A spring-applied brake must stand over a belt pulley inside a robot arm, and this part holds it there. It rests on two posts with M4 threads, 43 mm either side of the shaft's axis. The brake, Ø72 and 350 g, stands on top with three M4 screws on a 64 mm circle, 120° apart, that go in from above. Through the middle pass the pulley's Ø26 hub, which ends 2 mm above the part's underside, and the brake's turning square hub, 27.8 mm across its rounded corners. The arm is 108 mm wide inside. The brake holds 3.2 N m. It is dry there, and 500 are needed a year.

The load is small: 3.2 N m between posts 86 mm apart is 37 N on each. What counts is a flat seat for the brake and thread for its screws, so I cut the plate by laser from 5 mm mild steel and zinc plate it. Five millimetres gives the M4 screws 1.25 diameters of thread, with no nuts to reach from below.

The outline is the brake's own Ø72 circle with two ears, 10 mm wide, that reach out to the posts. It measures 96 mm overall, 6 mm clear of each wall. The post screws stand outside the brake's rim, so the plate can be screwed down first.

A 32 mm bore leaves 2 mm round the corners of the turning hub. The corners where the ears meet the disc are rounded to 3 mm.

CAD program (build123d, mm):

```python
"""Brake plate. It carries the brake over the belt pulley. That brake keeps the robot's tool shaft from turning: without it the load would screw that shaft down through its lift nut, even with the nut held."""

import math
from build123d import *

CLEAR = {2.5: 2.9, 3: 3.4, 4: 4.5, 5: 5.5, 6: 6.6}
BRAKE_D = 72
BRAKE_CIRCLE = 64
BRAKE_ANGLES = (60, 180, 300)


def polar(diameter, angles):
    return [(diameter / 2 * math.cos(math.radians(a)), diameter / 2 * math.sin(math.radians(a))) for a in angles]


BRAKE_POSTS = [(0, -43), (0, 43)]
BRAKE_PLATE_T = 5
BRAKE_PLATE_BORE = 32
BRAKE_EAR = 10


def at(spots, z=0, turn=Location()):
    return [Pos(x, y, z) * turn for x, y, *_ in spots]


def bore(places, d, depth):
    """Flat-ended holes that run down the z of each place."""
    add([Solid.make_cylinder(d / 2, depth, Plane.XY.offset(-depth)).moved(place) for place in places], mode=Mode.SUBTRACT)


def brake_plate_plan():
    with BuildSketch() as plan:
        Circle(BRAKE_D / 2)
        SlotCenterPoint((0, 0), BRAKE_POSTS[1], BRAKE_EAR)
        fillet(plan.vertices().filter_by(lambda v: BRAKE_D / 4 < abs(v.Y) < BRAKE_D / 2), 3)
        Circle(BRAKE_PLATE_BORE / 2, mode=Mode.SUBTRACT)
    return plan.sketch


with BuildPart() as plate:
    extrude(brake_plate_plan(), BRAKE_PLATE_T)
    bore(at(BRAKE_POSTS, BRAKE_PLATE_T), CLEAR[4], BRAKE_PLATE_T)
    bore(at(polar(BRAKE_CIRCLE, BRAKE_ANGLES), BRAKE_PLATE_T), 4, BRAKE_PLATE_T)

result = plate.part
```
